- Job: the lower half of a reusable 60 mm Petri dish. It holds the sample and stands on a bench or on another dish's flat top.
- Datum: bench plane and dish axis.
- Lid: its flat ceiling rests on this part's rim and reaches radius 30.4 mm. Its skirt hangs 9.3 mm below the ceiling, 62.6 mm inside, narrowing to 62.0 mm at its lower edge. It must pass freely.
- Racks and stage holders take 54 to 65 mm outside, 13 to 20 mm high. Height above 14.8 mm is not available.
- At least 25 ml to the brim; flat clear view 48 mm across; at most 20 g.
- Squeeze across the rim: 50 N once.
- -20 to 300 °C, steam at 121 °C, sudden cooling by 100 K, ethanol, bleach.
- Rims cannot be ground; diameters vary 1% either way.
- 200,000 a year.

Sudden cooling picks the material: borosilicate glass 3.3 sees at most about 26 MPa over 100 K. Blowing it in a turning mould gives a thin, seamless round body.

The wall is 60 mm outside and 1.5 mm thick, as is the floor. At 13 mm high, the rack minimum, it holds 29 ml and weighs 16 g. An inside corner of 1.5 mm and a heel of 2.5 mm keep the glass nearly even round the bend and leave 54 mm of flat floor.

The flame rounds the rim into a 1.8 mm bead, so no edge needs grinding. The bead is flush with the bore and stands 0.3 mm proud outside, at 60.6 mm. If it comes out 1% large and the lid 1% small, 0.2 mm is still free. Its crown, at radius 29.4 mm, lies under the flat of the ceiling. The 50 N squeeze, estimated at 27 MPa, is to be tested.

CAD program (build123d, mm):

```python
"""Base."""

from build123d import *

BEAD_D = 1.8  # fire-polished, never ground: the flame leaves waves of 0.1 to 0.3 that vent the shut dish; drawn level
BLEND_R = 1.5  # where the bead runs into the wall outside
BASE_D = 60  # dish 60: 54 to 65 outside
BASE_H = 13
BASE_WALL = 1.5  # wall and floor
HEEL_R = 2.5
CORNER_R = 1.5  # inside the heel
BASE_RIM_R = BASE_D / 2 - BASE_WALL + BEAD_D / 2
BASE_RIM_Z = BASE_H - BEAD_D / 2


def corner(sketch, r, z):
    return sketch.vertices().sort_by_distance((r, z))[0]


r = BASE_D / 2
with BuildPart() as base:
    with BuildSketch(Plane.XZ) as half:
        Rectangle(r, BASE_RIM_Z, align=Align.MIN)
        fillet(corner(half, r, 0), HEEL_R)
        with Locations((0, BASE_WALL)):
            Rectangle(r - BASE_WALL, BASE_H, align=Align.MIN, mode=Mode.SUBTRACT)
        with Locations((BASE_RIM_R, BASE_RIM_Z)):
            Circle(BEAD_D / 2)
        fillet(corner(half, r - BASE_WALL, BASE_WALL), CORNER_R)
        fillet(corner(half, r, BASE_H - BEAD_D), BLEND_R)
    revolve(axis=Axis.Z)

result = base.part
```
